Pupils lock a robot's wheel to its drive by turning this piece with finger and thumb. Annual need: 80,000. Datum: wheel axis, z outboard, x through the wheel's ball plunger, angles counter-clockwise as seen from outboard, mm.

- Coupling on the drive: barrel R13.3, top z 34.7. Three lugs at 0°, 120° and 240°, R16, z 32.5 to 34.2, spanning 44°, 56° and 56°. The dial must pull against their undersides. The wheel goes on in any of three positions.
- Wheel: outer face z 35.7, flat out to about R23. Recess R18.1 down to a web at z 31.
- Wheel's catches: three, 10° wide, at 17°, 137° and 257°, reaching in to R17.5 from z 32.5 up. They keep the open dial in place and must not hinder its turn.
- Wheel's ball plunger: at R20.9, ball Ø2, holding the dial shut and open.
- Wheel's stop slots: three, R19.65 to 22.15, 1.4 deep, from 35° to 105° and every 120° on, for 20° lugs and a turn of 50°, counter-clockwise to open.

A child may lift the whole robot by one wheel, which pulls along the axis with up to 20 N.

This is a bayonet handled daily, so I choose tough PC-ABS, injection moulded.

A skirt of R17.9 goes into the wheel's recess and carries three inward lugs, 38° wide and 1.2 mm thick. The gaps between the coupling's lugs are at least 64°, so they pass easily. Turned by 50°, they lie under those lugs with 0.15 mm of play. A pull of 20 N gives each 6.7 N. Windows in the skirt above them let slides form their working faces.

The flange, R23, rests over the wheel's face. Below it three stop lugs, 1.3 mm deep, end the turn. Six ball seats serve shut and open in each of the three ways that the dial fits into the wheel. Long grooves in the skirt let the catches run through the whole turn.

A grip bar crosses the full width, 6.6 mm wide at its foot and about 4.4 mm high above the flange's underside. It is hollow beneath for 26 mm, so the visible side does not sink there. Beyond the hollow its ends are solid and up to about 4.3 mm thick, so they may show sinks.

The model, in CadQuery:

```python
"""Dial."""

import math
import cadquery as cq

BARREL_R = 13.3
COUPLING_TOP = 34.7
SECTOR_Z = (27.1, 29)
LUG_R = 16
LUG_Z = (32.5, 34.2)
LOCK_PLAY = 0.15
STOP_ARC = 20
RIM_W = 33.7
RIM_Z = 2
RIM_FACE = RIM_Z + RIM_W
WEB_Z = (SECTOR_Z[1], 31)
DIAL_R, DIAL_SKIRT_R, DIAL_SWING, DIAL_DETENT_R, DIAL_Z, BAR_TOP = 23, 17.9, 50, 20.9, RIM_FACE + 0.1, 40.2
DIAL_EYE_R, BAR_W = 14.6, 6.6
DIAL_STOP_R, DIAL_STOPS = (19.9, 21.9), (5, 125, 245)
DIAL_LUGS, DIAL_WINDOWS = (90, 210, 330), ((11, 6, (0, 15)), (10, 10.2, (-13, -7.5)), (10, 10.2, (13, -7.5)))  # width, height, middle
DIAL_SET = 40  # from the wheel's x axis to the grip bar, when locked; the bar is the x axis here
FINGERS = (17, 137, 257)
FINGER_ARC = 10
BARB_R = 17.5


def polar(r, angle):
    return r * math.cos(math.radians(angle)), r * math.sin(math.radians(angle))


def level(z):
    return cq.Workplane("XY", origin=(0, 0, z))


def sector(r0, r1, middle, arc, z0, z1):
    a, b = middle - arc / 2, middle + arc / 2
    return (
        level(z0)
        .moveTo(*polar(r0, a))
        .lineTo(*polar(r1, a))
        .threePointArc(polar(r1, middle), polar(r1, b))
        .lineTo(*polar(r0, b))
        .threePointArc(polar(r0, middle), polar(r0, a))
        .close()
        .extrude(z1 - z0)
    )


def turn(*corners):
    """A profile of (radius, z) corners, revolved about Z; a third number rounds that corner."""
    profile = cq.Sketch().polygon([c[:2] for c in corners + corners[:1]])
    for x, y, radius in (c for c in corners if len(c) == 3):
        profile = profile.reset().vertices(cq.NearestToPointSelector((x, y, 0))).fillet(radius)
    return cq.Workplane("XZ").placeSketch(profile.reset()).revolve(360, (0, 0, 0), (0, 1, 0))


def ball_seats(places, face):
    """Cones in a face at that height, in which a plunger's ball catches."""
    return level(face - 0.1).pushPoints(places).circle(1.02).extrude(0.7, taper=45)


def dial_groove(a, z0, z1):
    """In the dial's skirt; the wheel's catch at that angle runs in it from shut to open."""
    return sector(BARB_R - 0.15, DIAL_SKIRT_R + 1, a - DIAL_SET - DIAL_SWING / 2, DIAL_SWING + FINGER_ARC + 2, z0, z1)


bore, foot, eave = LUG_R + 0.3, WEB_Z[1] + LOCK_PLAY, COUPLING_TOP + 0.4
lug_top = LUG_Z[0] - LOCK_PLAY

dial = turn(
    (bore, foot),
    (DIAL_SKIRT_R - 0.1, foot),
    (DIAL_SKIRT_R, DIAL_Z),
    (DIAL_R, DIAL_Z),
    (DIAL_R - 0.05, DIAL_Z + 1.3, 0.6),
    (DIAL_SKIRT_R, DIAL_Z + 2.1, 4),
    (DIAL_EYE_R + 0.2, DIAL_Z + 0.9, 0.5),
    (DIAL_EYE_R, eave),
    (bore - 0.06, eave),
)

# grip bar
bar = (
    level(DIAL_Z)
    .rect(2 * DIAL_R, BAR_W)
    .extrude(BAR_TOP + 1 - DIAL_Z, taper=14)
    .intersect(turn((0, DIAL_Z), (DIAL_R - 1, DIAL_Z), (DIAL_R - 1, DIAL_Z + 1.4), (12, BAR_TOP, 22), (0, BAR_TOP)))
)
dial = dial.union(bar)
dial = dial.cut(level(DIAL_Z).slot2D(26, 3).extrude(BAR_TOP - 1.8 - DIAL_Z, taper=8))
dial = dial.cut(level(DIAL_Z + 1).center(DIAL_R - 2, 0).rect(4, 0.5).extrude(BAR_TOP - DIAL_Z - 1))  # index mark

for a, (w, h, at) in zip(DIAL_LUGS, DIAL_WINDOWS):  # bayonet lugs, each under a window
    dial = dial.union(sector(BARREL_R + 0.25, bore + 0.5, a, 38, foot, lug_top))
    dial = dial.cut(level(lug_top).center(*at).rect(w, h).extrude(eave - lug_top))
for a in DIAL_STOPS:
    dial = dial.union(sector(*DIAL_STOP_R, a, STOP_ARC, DIAL_Z - 1.3, DIAL_Z))
for a in FINGERS:
    dial = dial.cut(dial_groove(a, lug_top, eave))

# shut and open, in each of the three ways that it fits
dial = dial.cut(
    ball_seats([polar(DIAL_DETENT_R, third - DIAL_SET - a) for third in (0, 120, 240) for a in (0, DIAL_SWING)], DIAL_Z)
)

result = dial
```
